A robot's handle tubes, 15 x 20 mm with 3 mm bevelled corners, are each held at two heights against the flat face of a metal block, and this piece grips the tube from the other side. Measured from the tube's axis, the block's face lies at +7.5 mm and is 44 mm wide and 25 high, with holes for M4 screws at ±16 mm across, which can only be driven from the block's far side; a case wall stands at −9.5 mm. The tube is lowered in from above while the piece hangs loose, a push on the handle then presses it away from the block with up to 390 N, and 40 are needed a year.

Only 2 mm lies between tube and case wall, so neither a screw head nor a nut fits there. The saddle itself takes the threads. Its two legs are tapped M4 and drawn towards the block from the far side.

Behind the tube the back is 1.5 mm thick, which leaves 0.5 mm to the wall. Over the 20.2 mm between the legs, 390 N bends it to about 130 MPa at a height of 20 mm. That is half the yield of 6061, and too much for a printed plastic.

Each leg touches the block only on a heel about 1.5 mm wide, outside its screw. From there it slopes away to a gap of 1 mm beside the tube. The leg is thus held on both sides of its screw, and tightening doesn't lever the thin back open.

The legs clear the tube by 0.1 mm a side, so it slides in from above. The whole outline is milled from one side.

The model, in CadQuery:

```python
"""Tube saddle."""

import cadquery as cq

BOTH = (1, -1)
LOWER_TUBE = (15, 20, 3, 1.3)
HOLDER_L = 44
HOLDER_SCREW_Y = 16
SADDLE_H, SADDLE_BACK, SADDLE_GAP, SADDLE_HEEL = 20, 1.5, 1, 2.5


SADDLE_X = (-LOWER_TUBE[0] / 2 - SADDLE_BACK, LOWER_TUBE[0] / 2)


def saddle_plan():
    """Each leg rocks on a heel outside its screw, so that the thin back is not bent."""
    (back, heel), seat, y, end = SADDLE_X, -LOWER_TUBE[0] / 2, LOWER_TUBE[1] / 2 + 0.1, HOLDER_L / 2
    leg = [(back, -end, 1), (heel, -end, 1), (heel, SADDLE_HEEL - end), (heel - SADDLE_GAP, -y, 1), (seat, -y, 3.5)]
    return leg + [(p[0], -p[1], *p[2:]) for p in reversed(leg)]


plan = saddle_plan()
saddle = cq.Workplane("XY").polyline([p[:2] for p in plan]).close().extrude(SADDLE_H / 2, both=True)
for u, v, radius in (p for p in plan if len(p) == 3):
    saddle = saddle.edges("|Z").edges(cq.selectors.NearestToPointSelector((u, v, 0))).fillet(radius)

screw_holes = (
    cq.Workplane("YZ", origin=(SADDLE_X[0], 0, 0))
    .pushPoints([(s * HOLDER_SCREW_Y, 0) for s in BOTH])
    .circle(4 / 2)
    .extrude(SADDLE_X[1] - SADDLE_X[0])
)

result = saddle.cut(screw_holes)
```
